- Job: carry the power and signal loom along the centreline of a hoverbike's hull, from the seat to the tail.
- Datum: the aft face of the rear seat bearer is x = 0. The bearer's top is z = 0 and it is 30 mm deep.
- Two 30 mm wide cross arms pass over, undersides at z = 0, at x 229 and 1,079. The craft's tail ends at x 1,094.
- Three loom guides stand on the z = 0 plane at x 144, 494 and 844. Each has two M4 screws, 16 mm fore and aft of its middle, which can be reached only from above.
- Load: about 4 kg of leads, doubled in a hard landing.
- Indoor use; two needed a year.

The load is only about 80 N. Between the arms it bends a 30 × 30 × 2 tube to roughly 4 MPa, so the neighbours' levels set the section rather than strength. A 30 mm tube fits the bearer's full depth and touches both arms from below, and it can be welded to all three without packing.

It is sawn from 6061-T6, which welds to the rest of the frame, at 1,094 mm long. It weighs about 0.65 kg and ends flush with the tail.

A 2 mm wall gives an M4 screw fewer than three threads, and nobody can hold a nut inside. Six 6 mm holes in the top wall therefore take rivet nuts, in pairs 32 mm apart under each guide. They are drilled in a jig before welding.

The model, in CadQuery:

```python
"""Rear spine. The brief's x = 0 lies at x = 936 here, and its z = 0, the tube's top, at z = 15."""

import cadquery as cq

SIDES = (-1, 1)
RIVNUT_D = 6
TUBE, TUBE_R = 30, 2
WALL, BEARER_W = 2, 50
FACE = TUBE / 2
FIRST_ARM_X, ARM_PITCH = 315, 850
ARM_X = tuple(FIRST_ARM_X + k * ARM_PITCH for k in range(3))
TAIL_X = ARM_X[-1] + FACE
BOX_X = 815  # packs and pilot balance the craft on its centre of thrust
PACK_PITCH = 96
BEARER_X = (BOX_X - PACK_PITCH, BOX_X + PACK_PITCH)
GUIDE_X, GUIDE_SCREWS = (160, 370, 550, 1080, 1430, 1780), 32

GUIDE_HOLES = [(x + s * GUIDE_SCREWS / 2, 0) for x in GUIDE_X for s in SIDES if x > BOX_X]

start, end = BEARER_X[1] + BEARER_W / 2, TAIL_X

section = cq.Workplane("YZ", origin=(start, 0, 0))
bore = section.rect(TUBE - 2 * WALL, TUBE - 2 * WALL).extrude(end - start)
holes = (
    cq.Workplane("XY", origin=(0, 0, FACE))
    .pushPoints(GUIDE_HOLES)
    .circle(RIVNUT_D / 2)
    .extrude(-2 * WALL)
)

result = (
    section.rect(TUBE, TUBE)
    .extrude(end - start)
    .edges("|X")
    .fillet(TUBE_R)
    .cut(bore)
    .cut(holes)
)
```
